Above the rail, a vehicle's load wheel runs between a main plate and this piece, 55 mm apart. Positions (x, z) are in mm from the wheel's axle; the rail's top is at z -75.

It carries:
- the wheel's outer bearing housing: 50 mm pilot at (0, 0), four M4 screws on a 61 mm circle, at 45° to the level
- three posts with 8 mm spigots: (±91, -13), (58, 80)
- two catch fingers, 20 wide and 26 high: (±86, -52), M5 screws 6 mm above and below centre
- a lever block: M4 screws at (-63, 93), (-45, 93)
- a servo cradle: M4 at (-70, 47), (-18, 47)
- the hood: M5 at (±22, 90), (±70, 3)

A 42 mm gear reaches through at x -54, z 78 to 83. If the wheel fails, the vehicle drops 10 mm and must not slip sideways off the rail. Loads: 900 N at the bearing, 1.8 kN along the rail at a finger. The hood's sides lean in 15°, 102 mm from the axle at z 0. Five a year.

Nearly everything here is a hole in one plane, so the cheek is a flat 6 mm plate of 6061, laser-cut. Only the fits are bored: the 50 mm pilot and the 8 mm holes for the two lower posts, in one set-up, because they place the bearing. The third post has an 8.3 mm hole, so it can't fight the other two.

At the leaning sides the outline keeps 5 mm inside the hood's. Two ears, 20 mm wide, run down over the fingers' ends to z -84. That is 9 mm below the rail's top, and 19 mm once the vehicle has dropped, so they hook behind the rail.

The gear passes through a slot 9 mm high, which leaves 2 mm above and below it and is open at the plate's edge. The strip above the slot is held by the lever block.

Cradle, housing and hood screw into threads in the plate; fingers and lever block get clearance holes. A 9 mm hole passes the servo's lead. The plate is tumbled and anodised black, its fits masked.

CAD program (CadQuery, mm):

```python
"""Cheek. Carries the far bearing and the servo, above the rail. Its ears close the fingers, and hook behind the rail if the wheel fails.

Heights count from a level 265 mm below the wheel's axle, so the brief's z is the program's height less 265.
"""

from math import cos, radians, sin, tan
import cadquery as cq

RAIL_HIGH, RAIL_LOW_H = 90, 100
RAIL_TOP_H = RAIL_LOW_H + RAIL_HIGH
HOOD_HALF = 173
HOOD_LEAN = 15
BACK_SCREWS = [(side * x, h) for x, h in ((22, 355), (70, 268)) for side in (1, -1)]
PLATE_T = 6
SERVO_LEAD_HOLE = (0, 356)
LEAD_HOLE = 9
TREAD_D = 150
AXLE_H = RAIL_TOP_H + TREAD_D / 2
PILOT_D = 50
HOUSING_PCD = 61
CHEEK_GAP = 5
POSTS = [(91, 252), (-91, 252), (58, 345)]
SPIGOT_D = 8
FREE_POST_HOLE = 8.3  # the two lower posts locate the cheek, and the third has play
FINGER_X = 86
FINGER_T = 20
FINGER_H = 213
FINGER_HIGH = 26
EAR_LOW_H = 181
FINGER_SCREW_HS = (FINGER_H - 6, FINGER_H + 6)
FINGER_SCREWS = [(side * FINGER_X, h) for side in (1, -1) for h in FINGER_SCREW_HS]
LEVER_X = -54
BLOCK_H = 350
BLOCK_HIGH = 16
BLOCK_SCREWS = [(LEVER_X + step, BLOCK_H + BLOCK_HIGH / 2) for step in (-9, 9)]
GEAR_WIDE = 5
GEAR_H = 343
SERVO_OFFSET = 10
CRADLE_SCREW_H = 312
CRADLE_SCREWS = [(LEVER_X + SERVO_OFFSET + step, CRADLE_SCREW_H) for step in (-26, 26)]
CLEAR = {2.5: 2.9, 3: 3.4, 4: 4.5, 5: 5.5, 6: 6.6}


def hood_half(h):
    return HOOD_HALF - h * tan(radians(HOOD_LEAN))


def bolt_circle(x, y, d, count=4, first=45):
    return [(x + d / 2 * cos(radians(first + 360 * k / count)), y + d / 2 * sin(radians(first + 360 * k / count))) for k in range(count)]


def about(middle, size):
    return middle - size / 2, middle + size / 2


HOUSING_SCREWS = bolt_circle(0, AXLE_H, HOUSING_PCD)

low, top, (inner, outer) = POSTS[0][1] - 12, BLOCK_H + BLOCK_HIGH, about(FINGER_X, FINGER_T)
edge = lambda h: hood_half(h) - CHEEK_GAP
half = [(inner - 16, AXLE_H - 40), (inner, FINGER_H - FINGER_HIGH / 2), (inner, EAR_LOW_H), (outer, EAR_LOW_H), (outer, low - 12), (edge(low), low), (edge(top), top)]

# the servo's gear reaches through
gear_slot = (
    cq.Workplane("XZ")
    .center(LEVER_X - 10, GEAR_H + GEAR_WIDE / 2)
    .rect(62, GEAR_WIDE + 4)
    .extrude(-PLATE_T)
    .edges("|Y")
    .fillet(2)
)

result = (
    cq.Workplane("XZ")
    .polyline(half + [(-x, h) for x, h in half[::-1]])
    .close()
    .extrude(-PLATE_T)
    .edges("|Y")
    .fillet(4)
    .cut(gear_slot)
)

for d, points in (
    (PILOT_D, [(0, AXLE_H)]),
    (SPIGOT_D, POSTS[:2]),
    (FREE_POST_HOLE, POSTS[2:]),
    (CLEAR[4], BLOCK_SCREWS),
    (CLEAR[5], FINGER_SCREWS),
    (5, BACK_SCREWS),
    (4, HOUSING_SCREWS + CRADLE_SCREWS),
    (LEAD_HOLE, [SERVO_LEAD_HOLE]),
):
    result = result.pushPoints(points).circle(d / 2).cutBlind(-PLATE_T)
```
